At each end of a 10 mm guide rod, 323 mm long between its end faces, a laser engraver's gantry needs a hard stop. Each end face stands against a flat web of the frame, which reaches out past the rod and can back the stop. The gantry's ball bushing, 55 mm long and 19 mm across, must travel 204 mm, centred on the rod; 1.4 kg may arrive at 300 mm/s with a motor still pushing at 46 N, and 2.1 mm beyond the rear stop a sensor would be struck. With two in each machine, 3,000 are used a year.

The length follows from the rod: (323 - 55 - 204) / 2 = 32 mm. A tube sawn to that length, with a shallow recess turned in one end and a flat milled along one side, does the job. It is slipped over the rod with the recess toward the bushing, and at the front end with the flat up.

The stop must be stiff. The gantry brings 0.5 x 1.4 x 0.3² = 0.063 J. A tube of 18 mm outside and 10.1 mm bore, with a flat 6 mm from its axis, has 146 mm² of section, and 40 mm² round the recess, which is 16 mm across and 1 mm deep. In rigid PVC, at about 3,000 MPa, that is 12,700 N/mm in all, so it gives 0.103 mm and sees about 9 MPa, and 33 MPa round the recess, where PVC bears about 50. A rubber sleeve of the same size, at 5 MPa, would give about 5.5 mm and let the sensor be struck.

A 14 mm outside would stay within the bushing's 19 mm end, but meet it near the bore, where a ball bushing has its cage or seal. At full speed these would take the whole blow, 6,900 x 0.14 or about 980 N, for which they are not made. The 18 mm outside lands on the rim of the bushing's steel shell, and the recess keeps the sleeve off cage and seal, even if they lie flush with the rim. Being stiffer, the wider sleeve also raises the blow, to 12,700 x 0.103 or about 1,300 N, which the rim must take. How the bushing stands repeated blows is still to be tested. The bore's 0.1 mm of play leaves room for adhesive, which only keeps the sleeve at the rod's end and its flat in place; the web behind it takes the blow.

The flat makes way for another sensor's circuit board, which travels with the gantry and passes over the front sleeve, 13.6 mm ahead of the bushing. The board's lower edge is 7.5 mm above the rod's axis, and can be set 1 mm lower. A round 18 mm sleeve would stand about 1.2 mm in its way, and the board would strike it 13.6 mm before the bushing did. The flat clears the board by 1.5 mm, or by 0.5 mm at its lowest setting, and leaves 0.95 mm of wall over the bore. At the rear end nothing passes so close, and the flat may lie either way.

The part in OpenSCAD (millimetres):

```openscad
// Stop sleeve. Rigid, so that the gantry stops before a sensor is struck.

$fn = 96;
eps = 0.01;

HOME_Y = 325;
TRAVEL_Y = 200;
OVERTRAVEL_Y = 2;
FRAME_Y = [72, 395];
ROD_D = 10;
BLOCK_FRONT = -19;
SLEEVE_D = 18;
SLEEVE_BORE = ROD_D + 0.1;
RECESS_D = 16;
RECESS_DEPTH = 1;  // only the rim of the bushing's steel shell is struck, not its cage or seal
FLAT = 6;  // from the axis; up at the front end, where a sensor's board passes over the sleeve
SLEEVE_L = HOME_Y - TRAVEL_Y + BLOCK_FRONT - OVERTRAVEL_Y - FRAME_Y[0];

module sleeve() {
    difference() {
        cylinder(d = SLEEVE_D, h = SLEEVE_L);
        translate([0, 0, -eps])
            cylinder(d = SLEEVE_BORE, h = SLEEVE_L + 2 * eps);
        translate([0, 0, SLEEVE_L - RECESS_DEPTH])  // the end toward the bushing
            cylinder(d = RECESS_D, h = RECESS_DEPTH + eps);
        translate([-SLEEVE_D / 2, -FLAT - SLEEVE_D, -eps])
            cube([SLEEVE_D, SLEEVE_D, SLEEVE_L + 2 * eps]);
    }
}

sleeve();
```
